The lowest guide block on one side of a robot's lift has a rubber wiper that is open to knocks and falling fertilizer from the side. It needs a shield.
- Datum: the lower corner of the carriage plate's side edge, at its outer face.
- The plate is 20 mm thick. Its edge has two M5 threads, 10 mm in from the outer face, 9 and 25 mm up.
- The wiper lies 13 mm inside the plane of that edge. It reaches from 5 to 26 mm up, and back to 77.5 mm from the plate's outer face.
- Fixed rail seats begin 83 mm back.
- The shield travels with the carriage and must come off for service.
- 60 a year.

Nothing here carries load, so a flat piece of 2 mm DC01 sheet will do, laser-cut and painted. It lies on the plate's edge and runs back beside the wiper, almost to its end.

At 34 mm high it covers the wiper's 5 to 26 mm with some to spare. At 75 mm long it stops 8 mm short of the rail seats in depth, and leaves only the wiper's last 2.5 mm uncovered. The 13 mm between sheet and wiper let a light dent pass without harm.

Two 5.5 mm holes take the M5 screws, so it comes off without touching the block. The corners are rounded to 3 mm.

The model, in FreeCAD:

```python
"""Wiper guard."""

import FreeCAD as App
import Part
from FreeCAD import Vector


def grid(us, vs):
    return [(u, v) for u in us for v in vs]


CLEAR = {3: 3.4, 4: 4.5, 5: 5.5, 6: 6.6, 8: 9, 10: 11, 12: 13.5, 14: 15.5, 16: 17.5, 20: 22}  # ISO 273
SHEET = 2
CARRIAGE_T = 20
WIPER_GUARD, WIPER_GUARD_SCREWS = (75, 34), grid([CARRIAGE_T / 2], (9, 25))  # from the carriage plate's lower near corner


# it shields the wiper of the lower near block
guard = Part.makeBox(WIPER_GUARD[0], SHEET, WIPER_GUARD[1], Vector(0, -SHEET, 0))
guard = guard.makeFillet(3, [e for e in guard.Edges if e.BoundBox.YLength > SHEET / 2])
for x, z in WIPER_GUARD_SCREWS:
    guard = guard.cut(Part.makeCylinder(CLEAR[5] / 2, SHEET + 2, Vector(x, -SHEET - 1, z), Vector(0, 1, 0)))

result = guard
Part.show(result)
```
